The hull of our tabletop crawler is painted red, but its rear end must read as a separate black panel. Design that panel.

Datum: the lower rear edge of the hull, z up. The hull's rear wall is 92 wide. It stands upright for the first 15 mm, then leans out by 9 mm up to its top edge at 41 mm. A deck sits on that top edge and overhangs it by 5 mm, and the panel should not show beyond the deck.

A dummy sensor, 27 wide and 11 high, rests on the leaning part, centred 30 up. Its 5.5 mm round peg runs level through the panel into the hull. There is no load beyond a knock from a hand. Indoors, 20 a year.

A separate skin saves masking a black field on the red hull for every copy. It follows the bent wall over its full 92 × 41 mm, so its edges end with the hull's and no step needs filling.

The panel is 1.5 mm thick, measured level. That is three printed beads, enough for a piece backed by the wall everywhere, and it stays 3.5 mm inside the deck's overhang.

A level 5.7 mm hole takes the sensor's peg. The peg passes on into the hull, so it also places the panel while the glue sets.

It is printed upright in PLA, on a brim because the foot is only 1.5 mm wide. The upper part leans 19 degrees, which prints without support, so both faces come out clean for glue and paint.

CAD program (FreeCAD, mm):

```python
"""Rear panel. Glued on the hull's rear wall; the sensor's peg is its dowel. The hull's lower rear edge lies at x = -98.5, z = 25, and -x points to the rear."""

import FreeCAD as App
import Part
from FreeCAD import Vector

PAD = 4  # extra depth, so that the peg's hole runs right through
GLUE = 0.1  # each side of a glued peg
LEAD = 0.4  # lead-in chamfer
HULL_Y = 46
HULL_Z = 25
DECK_Z = 66
PANEL_T, PANEL_OUTLINE = 1.5, [(-100, HULL_Z), (-100, 40), (-109, DECK_Z)]
HULL_REAR = [(x + PANEL_T, z) for x, z in PANEL_OUTLINE]
REAR_SENSOR_X = -109.5
REAR_SENSOR_Z = 55
REAR_PROBE_L = 8.5
PROBE_D = 5.5


def pocket(shape, places, d, depth):
    """Holes with a lead-in, sunk along -z of each place. Here the place is on the sensor's face, so the lead-in stays clear of the panel."""
    for place in places:
        down = place.Rotation.multVec(Vector(0, 0, -1))
        shape = shape.cut(Part.makeCylinder(d / 2, depth, place.Base, down))
        shape = shape.cut(Part.makeCone(d / 2 + LEAD, d / 2, LEAD, place.Base, down))
    return shape


REARWARD = App.Rotation(Vector(0, -1, 0), Vector(0, 0, 1), Vector(-1, 0, 0), "ZXY")
SENSOR_PLACE = App.Placement(Vector(REAR_SENSOR_X, 0, REAR_SENSOR_Z), REARWARD)

outline = [Vector(x, -HULL_Y, z) for x, z in HULL_REAR + PANEL_OUTLINE[::-1]]
profile = Part.Face(Part.makePolygon(outline + outline[:1]))
panel = profile.extrude(Vector(0, 2 * HULL_Y, 0))
panel = pocket(panel, [SENSOR_PLACE], PROBE_D + 2 * GLUE, REAR_PROBE_L + PAD)

result = panel
Part.show(result)
```
